Sprocket teeth push on this piece, which turns freely at each joint of a bicycle chain so that the tooth flank is rolled on and not scraped.

- Outside diameter: 7.75 mm, set by the sprocket standard.
- It runs on two round collars that face each other on the joint's axis. Each is 4.93 mm across and 1.1 mm high, with a 0.35 mm radius at its root. A coat adds 0.006 mm to every collar surface.
- The flat faces from which the collars rise are 3.5 mm apart, centred on the chain's middle plane.
- Load: 1.5 kN in hard riding, 3 kN at a standing start, taken as if on one tooth.
- Oil, rain and grit.
- 14.2 million a year, with no finishing by hand.

A hard surface over a tough core suits a ring that is struck by teeth and ground by grit, so I take 16MnCr5, case hardened. At 14 million a year it is cold formed from wire, pierced and tumbled, and nothing is turned or ground.

That decides the bore. At 5.1 mm it clears the coated collars by about 0.16 mm, enough for a bore left as formed. The wall is then (7.75 − 5.1)/2 = 1.3 mm.

The length is 3.35 mm, which leaves about 0.14 mm between the coated side faces as room to turn. All four edges are rounded by 0.2 mm. This is less than the collars' 0.35 mm root radius, so under load the roller meets that curve before the flat face and is steered back towards the middle, over both collars.

CAD program (OpenSCAD, mm):

```openscad
// Roller. Turns on the two collars, between the flat faces from which they rise.

$fn = 96;

ROLLER_D = 7.75;
INNER_WIDTH = 3.5;  // 3.4 at least
ROLLER_BORE = 5.1;
ROLLER_L = INNER_WIDTH - 0.15;
ROLLER_EDGE = 0.2;

module roller() {
    rotate_extrude()
        translate([ROLLER_BORE / 2, -ROLLER_L / 2])
            offset(r = ROLLER_EDGE)
                offset(delta = -ROLLER_EDGE)
                    square([(ROLLER_D - ROLLER_BORE) / 2, ROLLER_L]);
}

roller();
```
